- Tensions a small toothed belt from inside its loop, in a robot's wrist.
- Datum: the belt's middle plane, and the line through both pulley centres, mm.
- Belt: 6 wide, about 25 N of tension, 10 m/s. The tips of its teeth run 14.3 to each side of the line.
- The roller's centre stands 1.9 or 2.9 off the line, depending on the belt. It must push the near run out by at least 2 and stay clear of the far one.
- It turns on a bearing 15 × 24 × 5, centred on the belt's plane.
- On one side a second roller overlaps it; that roller's face is 5 from the datum plane. On one of the two belts the fixed foot of that roller's axle, 17.5 across, overlaps it too and stands 4 from the plane. The other side is open.
- Dry, closed room.
- Two per robot: 800 a year.

The diameter follows from the belt's two runs. At 30 mm the roller pushes the near run out by 15 + 1.9 − 14.3 = 2.6 mm in the tighter case, and still clears the far run by 1.2 mm.

It turns at nearly 6,000 rpm with belt teeth running on it, so I turn it from C45 with the bore and the outside concentric.

Toward the second roller it reaches only 3.5 mm from the belt's plane, which leaves 1.5 mm between the two, and 0.5 mm to the foot of the other's axle. On the open side it reaches 4.5 mm. There a lip with a 22 mm bore stops the bearing's outer ring, so that the bearing sits centred under the belt. The 8 mm width covers the 6 mm belt on both sides.

The seat is 23.988 mm, a light press for the 24 mm ring, with a 3 mm wall around it.

CAD program (FreeCAD, mm):

```python
"""Idler roller. The origin lies on the roller's own axis, in the belt's middle plane; z points to the open side."""

import FreeCAD as App
import Part
from FreeCAD import Vector

BEARINGS = {"6802": (15, 24, 5)}
HOUSING = {number: (outside - 0.012, width) for number, (_, outside, width) in BEARINGS.items()}  # bore and depth of an N7 seat
PULLEY_FACE = 7
IDLER_D, IDLER_WIDTH = 30, 8

edge = 0.3
outer_r = IDLER_D / 2
seat_r = HOUSING["6802"][0] / 2
lip_r = 22 / 2
bottom, shoulder, top = -PULLEY_FACE / 2, 2.5, IDLER_WIDTH - PULLEY_FACE / 2  # about the belt's middle

# The half section as (radius, z), with its outer corners chamfered.
profile = [
    (seat_r + edge, bottom),
    (outer_r - edge, bottom),
    (outer_r, bottom + edge),
    (outer_r, top - edge),
    (outer_r - edge, top),
    (lip_r + edge, top),
    (lip_r, top - edge),
    (lip_r, shoulder + edge),
    (lip_r + edge, shoulder),
    (seat_r, shoulder),
    (seat_r, bottom + edge),
]
points = [Vector(r, 0, z) for r, z in profile]
section = Part.Face(Part.makePolygon(points + points[:1]))

result = section.revolve(Vector(0, 0, 0), Vector(0, 0, 1), 360)
Part.show(result)
```
